At the outer end of a robot's arm bar, a tube 20 mm wide with 2 mm walls, the tip swings through 100 degrees on a ground steel pin of 9.92 mm. Two bearings a year are needed, one from each side, in a 14 mm reamed hole that goes right through the tube. The tip's side plates stand 2.5 mm from the tube's flanks and mustn't rub on them. Together the pair may carry 400 N when the tip is caught; there are no seals, and students will grease the joint by hand.

Left to run in the tube alone, the pin would bear on two 2 mm walls and wear them oval. A flanged bush of phosphor bronze spreads the load: 200 N / (10 x 10 mm) = 2 MPa, and it puts up with poor greasing.

It is turned and reamed in one set-up, so that bore and seat are concentric. The outside is 14.05 mm for a press fit. Pressing closes the 10 mm bore by about 0.03 mm, which leaves 0.05 mm of running clearance on the pin.

The body is 8 mm long, so the two bushes stay 4 mm apart inside the tube. The flange, 18 mm across and 2 mm thick, keeps the side plates off the tube and leaves 0.5 mm of play on each side.

The model, in FreeCAD:

```python
"""Short pin bush."""

import FreeCAD as App
import Part
from FreeCAD import Vector

EDGE = 0.5  # chamfer of a turned piece's outer edges unless another is given; this bush has 0.3
BUSH_TIGHT = 0.05
BUSH_FLANGE = 2
BAR_W = 20
PIN_D, PIN_BUSH = 10, 14


def stepped(start, *steps, edge=EDGE):
    """The outline (radius, z) of a turned piece from its (diameter, end) steps, with both ends chamfered."""
    line, z = [], start
    for d, end in steps:
        line = line[:-1] + [(d / 2, end)] if line and line[-1][0] == d / 2 else line + [(d / 2, z), (d / 2, end)]
        z = end
    return [(line[0][0] - edge, start), (line[0][0], start + edge), *line[1:-1], (line[-1][0], z - edge), (line[-1][0] - edge, z)]


def half_section(outline, bore=0):
    points = [(bore / 2, outline[0][1]), *outline, (bore / 2, outline[-1][1])]
    points.append(points[0])
    return Part.Face(Part.makePolygon([Vector(r, 0, z) for r, z in points]))


def sleeve(outline, bore):
    return half_section(outline, bore).revolve(Vector(0, 0, 0), Vector(0, 0, 1), 360)


def bush(bore, seat, length, flange=BUSH_FLANGE):
    """Outline and bore; z = 0 under the flange."""
    return stepped(-length, (seat + BUSH_TIGHT, 0), (seat + 4, flange), edge=0.3), bore


SHORT_PIN_BUSH = bush(PIN_D, PIN_BUSH, BAR_W / 2 - 2)

result = sleeve(*SHORT_PIN_BUSH)
Part.show(result)
```
